- Closes the pivot end of a hand tool and stores its loose adapter.
- Datum: pivot axis at x 0, z 28; x runs toward the tool's working end, z from the frame's underside.
- Two cheeks, 19 mm apart inside and 22.8 outside. Their rear edge runs straight from (4.5, 10) to (-5.9, 23.2), then rounds the pivot at a 7.8 mm radius; below, a 17 mm radius leads it into a lower edge at z 3.5. The frame's floor starts at x 33.
- A 3 mm cross pin at (13.5, 10.5) holds the nose.
- A lever turns on the pivot: 4.8 mm radius at its eye, with a corner that comes down to (12, 17.5).
- A torsion spring round the pivot, 8.6 mm outside, presses on the nose with an 18 mm leg, under 30 N.
- Adapter: cap 11 x 18 x 4.6 mm; below it a 14.4 mm wide body 12.6 mm deep, whose 3 mm plate has a tip standing out 9.15 mm. The cap's underside has a notch at each side, in line with the plate, 3 mm wide and 1.5 mm deep. Two spring beads, 16.2 mm across, are widest 10.6 mm below the cap.
- Dropped and knocked in use. 30,000 a year.

This is a shaped cover with a pocket and little load, so it is injection moulded in ABS. The mould opens sideways; the pocket tapers so that a slide can leave from below.

Between the cheeks the body is 18.6 mm wide. Behind their rear edge it widens to the frame's full 22.8 mm, so the cheeks nest in it with 0.2 mm of play. The cross pin then holds it.

The top is cut away for the lever: a 5.7 mm radius round the pivot clears the eye and the coil, and a deck sloping at 28° clears the lever's corner and takes the spring's leg.

The adapter goes in upside down, with its tip toward the rear. Its cap seats 1.4 mm up, which leaves about 3.2 mm standing out to pull on. Windows in the sides catch the two beads, and a nib at each side of the seat locates the cap. The rear end is crowned and its edges are rounded.

The part in CadQuery (millimetres):

```python
"""Nose."""

from math import cos, radians, sin, sqrt, tan
import cadquery as cq

WIDTH, FRAME_T, FRAME_BEND = 22.8, 1.9, 1.55
HALF, INNER = WIDTH / 2, WIDTH / 2 - FRAME_T
PIVOT_Z = 28
WALL_Z = 16.5
EAR_Z = 27.2
FLOOR_START, BEND_END, EAR_START, EAR_END, BEND_Z = 33, 123.4, 125.4, 132.6, FRAME_T + FRAME_BEND
CHEEK = [(FLOOR_START, 0, 0), (BEND_END, 0, 0), (BEND_END, 4.5, 0.95), (EAR_START, 4.5, 0.95), (EAR_START, BEND_Z, 0), (EAR_END, BEND_Z, 0),
         (EAR_END, 14, 40), (131, EAR_Z, 4.5), (116.3, EAR_Z, 4), (109, WALL_Z, 13), (27.6, WALL_Z, 5), (27, 38, 5), (-15, 34.6, 7.8),
         (9.6, 3.6, 17), (FLOOR_START, BEND_Z, 1)]
NOSE_PIN_AT = (13.5, 10.5)
NOSE_PIN_D = 3
PLAY = 0.2  # of a pin in a punched hole, and on each side of what runs between the walls
NOSE = [(36, 0, 0), (-19.4, 0, 6.5), (-19.6, 16, 25), (-6.3, 35.4, 8), (36, 35.4, 0)]
CROWN, POCKET_CROWN, NOSE_TAIL = 5.6, 4.5, 3.7
HOOD_R, DECK_SLOPE = 5.7, 28
POCKET = [(11, -2, 0), (-17.2, -2, 0), (-16.9, 15.3, 24), (-10.5, 24.6, 0.5), (-5.5, 21.5, 2), (0, 19.8, 2), (10.8, 14.2, 0.3)]
POCKET_FRONT, POCKET_FRONT_W = [(0, -3), (-20, -3), (-20, 22), (-7.9, 22), (-0.3, 12)], 18.9
DOCK_X, DOCK_Z = 5.9, 1.4  # the back of the stored adapter's plate, and the seat of its cap
DIMPLES = [((-3.4, 12.4), 5.5, 2.8), ((-6.7, 7), 3.5, 2)]
FLANGE_T = 2.2
FLANGE_TOP = 5.4
CRADLE_W = 14.8
LEDGE = -4.4
CAP_START = -4.6
CAP_END = 6.4
CAP_UNDER = FLANGE_TOP
CARRIER_W, PLATE_T, GAP_W = CRADLE_W - 2 * PLAY, 3, FLANGE_T + PLAY


def polar(radius, angle):
    return cq.Vector(radius * cos(radians(angle)), radius * sin(radians(angle)))


def outline(plane, corners):
    """An open path through corners (x, y, radius), the first of them sharp."""
    points = [cq.Vector(x, y) for x, y, _ in corners]
    path = plane.moveTo(points[0].x, points[0].y)
    for i in range(1, len(corners)):
        corner, r = points[i], corners[i][2]
        if r == 0:
            path = path.lineTo(corner.x, corner.y)
            continue
        back = (points[i - 1] - corner).normalized()
        ahead = (points[(i + 1) % len(points)] - corner).normalized()
        half_angle = back.getAngle(ahead) / 2
        start = corner + back * (r / tan(half_angle))
        middle = corner + (back + ahead).normalized() * (r / sin(half_angle) - r)
        end = corner + ahead * (r / tan(half_angle))
        path = path.lineTo(start.x, start.y).threePointArc((middle.x, middle.y), (end.x, end.y))
    return path


def crowned(corners, crown):
    """A side view lofted across the nose; its rear end falls away toward the flanks."""
    sections = []
    for angle in range(-84, 85, 21):
        back = crown * (1 - cos(radians(angle)))
        plane = cq.Workplane("XZ").workplane(offset=HALF * sin(radians(angle)) / sin(radians(84)))
        side_view = [(x + back * (x < -6), z + back * (18 - z) / 180, r) for x, z, r in corners]
        sections.append(outline(plane, side_view).close().val())
    return cq.Workplane(obj=cq.Solid.makeLoft(sections))


def nose_pocket():
    """Stores the adapter upside down, with its cap standing out."""
    front = cq.Workplane("XZ").polyline(POCKET_FRONT).close().extrude(HALF, both=True)
    room = cq.Workplane("XY", origin=(0, 0, -3)).rect(60, POCKET_FRONT_W).extrude(30, taper=3).intersect(front)
    cradle = cq.Workplane("XY", origin=(0, 0, -3)).rect(60, CRADLE_W + 0.4).extrude(30, taper=0.8)
    pin_room = (
        cq.Workplane("XY", origin=(NOSE_PIN_AT[0] + 0.6, 0, -2))
        .sketch().rect(3, CRADLE_W).vertices().fillet(1).finalize()
        .extrude(9, taper=1)
    )
    return room.union(cradle).intersect(crowned(POCKET, POCKET_CROWN)).union(pin_room)


def nose_body():
    hood = cq.Vector(0, PIVOT_Z)
    deck = hood + polar(HOOD_R, -90 - DECK_SLOPE)
    nose = crowned(NOSE, CROWN)

    # room for the lever and its spring
    step = deck + polar(22.7, -DECK_SLOPE)
    hood_top = PIVOT_Z + sqrt(HOOD_R**2 - 0.4**2)
    profile = (
        outline(cq.Workplane("XZ"), [
            (deck.x, deck.y, 0), (step.x, step.y, 3), (step.x, NOSE_TAIL, 1.5),
            (FLOOR_START - 0.2, NOSE_TAIL, 0), (FLOOR_START - 0.2, -3, 0), (40, -3, 0), (40, 40, 0),
            (-0.4, 40, 0), (-0.4, hood_top, 0)])
        .threePointArc((-HOOD_R, PIVOT_Z), (deck.x, deck.y))
        .close()
        .val()
    )
    flank = profile.offset2D(12 * tan(radians(1)), "intersection")[0].translate(cq.Vector(0, 12, 0))
    lever_room = cq.Workplane(obj=cq.Solid.makeLoft([profile, flank]))
    nose = nose.cut(lever_room).cut(lever_room.mirror("XZ"))

    cap_back = DOCK_X - CAP_START + PLAY
    window_z = DOCK_Z + CAP_UNDER - LEDGE
    openings = [
        # the cap's seat, with a nib for its notch
        (DOCK_X - CAP_END - PLAY, DOCK_X - PLATE_T + PLAY, -DOCK_Z, DOCK_Z),
        (DOCK_X - PLAY, cap_back, -DOCK_Z, DOCK_Z),
        # a window that its bead clicks into
        (DOCK_X + GAP_W - PLAY, cap_back, window_z, window_z + 2.4),
    ]
    flare = 2 * 5 * tan(radians(1))
    for side in (1, -1):
        cheek = (
            outline(cq.Workplane("XZ").workplane(offset=side * (INNER - PLAY)), CHEEK)
            .close()
            .offset2D(PLAY)
            .extrude(side * 3)
        )
        nose = nose.cut(cheek)
        for (x, z), long, short in DIMPLES:
            dimple = (
                cq.Workplane("XZ", origin=(x, -side * HALF, z))
                .ellipse(long, short, rotation_angle=-50)
                .extrude(0.3, both=True)
            )
            nose = nose.cut(dimple)
        for x0, x1, z0, z1 in openings:
            opening = (
                cq.Workplane("XZ", origin=((x0 + x1) / 2, -side * CARRIER_W / 2, (z0 + z1) / 2))
                .rect(x1 - x0, z1 - z0)
                .workplane(offset=side * 5)
                .rect(x1 - x0 + flare, z1 - z0 + flare)
                .loft()
            )
            nose = nose.cut(opening)

    pin_r = NOSE_PIN_D / 2 + 0.05
    for side in (1, -1):
        pin_hole = cq.Solid.makeCone(
            pin_r, pin_r + HALF * tan(radians(0.6)), HALF,
            pnt=cq.Vector(NOSE_PIN_AT[0], 0, NOSE_PIN_AT[1]), dir=cq.Vector(0, side, 0))
        nose = nose.cut(cq.Workplane(obj=pin_hole))
    return nose


result = nose_body().cut(nose_pocket())
```
